Front plate for the hood of a travelling lathe spindle. It faces the cutting, so it is hit by chips and coolant at 5 bar, and it carries the hood behind it. With the pump, cable chain and lines on it, the hood is estimated at 30 kg, centred 0.5 m behind the plate.

From the spindle axis, u up the 45° slope and w square off it:

- The headstock's front face has a 260 mm round boss and four M8 threads on a 294 mm circle, at 45° to u and w.
- The hood's outer faces run through u/w ±168/−282, ±168/110 and ±110/168.
- A tool setter's base stands on the plate at 0/−195. Its four M6 screws, on a 36 mm circle along u and w, go through into the headstock.
- A coolant line arrives from behind at 120/138, where the headstock's corner is cut back, and feeds a valve with an M10 × 1 stem. The valve screws into a threaded socket, 20 mm across and 12 mm high, that is welded to the plate's front.
- A fixed guide lies below, with its top at w −284.5.

Plan on 40 a year.

The headstock's front face is flat, so a flat plate bolted to it can hold the whole hood. It is laser-cut from 2 mm stainless 304, with the hood's outline, and welded to the hood along its edge.

The 264 mm hole clears the boss by 2 mm all round. Four 9 mm holes take the M8 screws. The hood gives 30 × 9.81 × 0.5 = 147 N m. The slope puts one screw at the top and one at the bottom, 294 mm apart. The hood hangs behind the plate, so it presses the plate's top onto the casting and pulls at the bottom screw with about 500 N, little for M8.

Four 6.6 mm holes let the tool setter's screws through to the casting, so the casting holds the base, not the sheet. An 11 mm hole at 120/138 lets the coolant through to the valve's socket, which has the thread; it lies outside the headstock's corner, where the line can reach it.

The lower edge is at w −282. That leaves 2.5 mm over the fixed guide.

The model, in build123d:

```python
"""Sub hood face.

x runs down the slope, so it is -u; y is w. z runs along the spindle toward the cutting, from the spindle's nose: the plate's back is at z = -142.
"""

import math
from typing import NamedTuple
from build123d import *

SLANT_ANGLE = 45
SHEET = 2
PLATE = 3
CARTRIDGE_FLANGE = 260
HEADSTOCK_Z = (-520, -142)
SETTER_SPOTS = ((-35, -175), (0, -195))
SUB_HOOD = [(-168, -282), (-168, 110), (-110, 168), (110, 168), (168, 110), (168, -282)]
SUB_VALVE_PLACE = (-120, 138)
ORIGIN = Location()
PX = (1, 0, 0)
PY = (0, 1, 0)
PZ = (0, 0, 1)
CUT = Mode.SUBTRACT


def frame(origin, z, x=None):
    return Plane(origin, x_dir=x or (PY if abs(z[0]) > 0.99 else Vector(PX) - Vector(z) * z[0]), z_dir=z).location


def polar(r, angle):
    return r * math.cos(math.radians(angle)), r * math.sin(math.radians(angle))


CLEARANCE = {4: 4.5, 5: 5.5, 6: 6.6, 8: 9, 10: 11, 12: 13.5, 16: 17.5}
LONG_PATTERN, WIDE_CLEARANCE = 800, {5: 6.8, 6: 7.8, 10: 12.5, 12: 14.5}  # holes far apart in a panel take up the scatter of the frame behind it
COUNTERBORE = {4: 8, 5: 10, 6: 11, 8: 15, 10: 18, 12: 20, 16: 26}


class Screws(NamedTuple):
    """A pattern of screws: each place is under a head, with z out of the work; grip is what they pass before their thread."""
    d: int
    length: int
    grip: float
    places: list
    sunk: float = 0
    head: str = "Cap"

    def at(self, *frames):
        return self._replace(places=[f * p for f in frames for p in self.places])

    @property
    def clearance(self):
        long = self.grip <= 2 * PLATE and max((place.position - self.places[0].position).length for place in self.places) > LONG_PATTERN
        return (WIDE_CLEARANCE if long else CLEARANCE)[self.d]

    @property
    def name(self):
        return f"{self.head} screw M{self.d}x{self.length}"


def circle(d, z, count, start=0, way=PZ):
    return [frame((*polar(d / 2, start + 360 * k / count), z), way) for k in range(count)]


WALL_SCREWS = Screws(8, 16, SHEET, circle(294, HEADSTOCK_Z[1] + SHEET, 4, 45))
SETTER_PLACES = [Pos(*spot, HEADSTOCK_Z[1] + SHEET) * Rot(0, 0, turn) for spot, turn in zip(SETTER_SPOTS, (-SLANT_ANGLE, SLANT_ANGLE))]  # the second is the one on this plate; its -y is plumb
SETTER_SCREWS = Screws(6, 20, 8 + SHEET, circle(36, 8, 4, 45))  # their heads lie inside the tool setter's base, 8 off the plate


def section_plane(axis, span):
    """The plane at the start of a span. Its coordinates are (y, z) across X, (x, z) across Y and (x, y) across Z."""
    return {"X": Plane.YZ.offset(min(span)), "Y": Plane.XZ.offset(-max(span)), "Z": Plane.XY.offset(min(span))}[axis]


def pull(sketch, axis, span, mode=Mode.ADD, at=ORIGIN):
    """Extrudes a sketch over a span of an axis."""
    plane = Plane(at * section_plane(axis, span).location)
    extrude(plane * sketch, abs(span[1] - span[0]), dir=plane.z_dir, mode=mode)


def rod(d, axis, span, centres=((0, 0),), mode=Mode.ADD, at=ORIGIN):
    with BuildSketch() as section:
        with Locations(*centres):
            Circle(d / 2)
    pull(section.sketch, axis, span, mode, at)


def outline(corners, radius=0):
    """A polygon with rounded corners; a corner's third value is its own radius."""
    with BuildSketch() as section:
        Polygon(*[c[:2] for c in corners], align=None)
        radii = [c[2] if len(c) > 2 else radius for c in corners]
        for r in sorted(set(radii) - {0}):
            fillet([section.vertices().sort_by_distance((*c[:2], 0))[0] for c, own in zip(corners, radii) if own == r], r)
    return section.sketch


def prism(corners, axis, span, mode=Mode.ADD, radius=0, at=ORIGIN):
    pull(outline(corners, radius), axis, span, mode, at)


def turned(profile, mode=Mode.ADD, at=ORIGIN):
    """Revolves (diameter, z) corners about z."""
    with BuildPart(mode=Mode.PRIVATE) as body:
        revolve(Plane.XZ * outline([(d / 2, *rest) for d, *rest in profile]), Axis.Z)
    add([place * body.part for place in (at if isinstance(at, (list, tuple)) else [at])], mode=mode)


def stepped(start, *steps, mode=Mode.ADD, at=ORIGIN):
    """A shaft or bore from z = start, in steps of (diameter, z at its end)."""
    profile = [(0, start)]
    for d, z in steps:
        profile += [(d, profile[-1][1]), (d, z)]
    turned([*profile, (0, profile[-1][1])], mode, at)


def drill(*patterns, mode=CUT):
    """Clearance holes, counterbored where the heads are sunk."""
    for s in patterns:
        stepped(-s.grip, (s.clearance, 0), *([(COUNTERBORE[s.d], s.sunk)] if s.sunk else []), mode=mode, at=s.places)


span = (HEADSTOCK_Z[1], HEADSTOCK_Z[1] + SHEET)
with BuildPart() as face:
    prism(SUB_HOOD, "Z", span, radius=4)
    rod(CARTRIDGE_FLANGE + 4, "Z", span, mode=CUT)
    rod(11, "Z", span, [SUB_VALVE_PLACE], CUT)
    drill(WALL_SCREWS, SETTER_SCREWS.at(SETTER_PLACES[1]))

result = face.part
```
